In a small aircraft, a satellite receiver with an 18 mm patch antenna lies above the battery and the circuit boards, whose electrical noise would drown its signal. A screen is needed directly under the receiver's board, which is 27 × 27 mm. From the centre of that board, two 1.7 mm tapping screws stand at (11, 11) and (−11, −11) mm; they come from below, their heads 1.4 mm high, and hold board and screen together. The battery's top is 3.3 mm under the receiver's board. A compass sits some 40 mm away and must not be disturbed. The place is dry, and the screen carries no load but the screws' clamping. The yearly need is 50,000.

A flat sheet is enough, because the noise comes from below and the antenna must see the sky above. I make it 29 × 29 mm, so that it stands 1 mm proud of the receiver's board on every side.

Tinned steel would screen as well, but it is magnetic and would bend the field at the compass. Nickel silver isn't, and it needs no plating against rust. At 0.2 mm, and 0.1 mm more for an insulating film, it adds little weight and leaves room over the battery: 3.3 − 0.2 − 0.1 − 1.4 = 1.6 mm under the screw heads.

The two holes are 2 mm, which clears the screws, and the corners are rounded by 2 mm. With no bends, one compound die cuts holes and outline in the same stroke, so the holes stay true to the edge. The receiver's own screws hold it, and it needs no fixing of its own.

Bare metal pressed against the underside of a circuit board can short the solder joints there, the antenna's among them. So the face toward the board carries a self-adhesive polyimide film, 0.1 mm thick with its adhesive, over the whole sheet. It goes on before the sheet is cut, and is cut with it; the die leaves its burrs on the bare face, away from the board. A joint that stands proud could still pierce the film, so I ask the receiver's designer for joints that are flush with the underside of the board.

The model, in build123d:

```python
"""Shield."""

from build123d import *

SIDES = (1, -1)
GPS_W = 27
GPS_HOLE = 11
SHIELD_T = 0.2  # the metal alone; a polyimide film on the upper face, toward the receiver's board, adds 0.1
GPS_HOLES = [(s * GPS_HOLE, s * GPS_HOLE) for s in SIDES]
width = GPS_W + 2
length = GPS_W + 2
holes = GPS_HOLES
thickness = SHIELD_T
d = 2.0
radius = 2.0

with BuildPart() as board:
    with BuildSketch():
        RectangleRounded(width, length, radius)
        if holes:
            with Locations(*holes):
                Circle(d / 2, mode=Mode.SUBTRACT)
    extrude(amount=thickness)

result = board.part
```
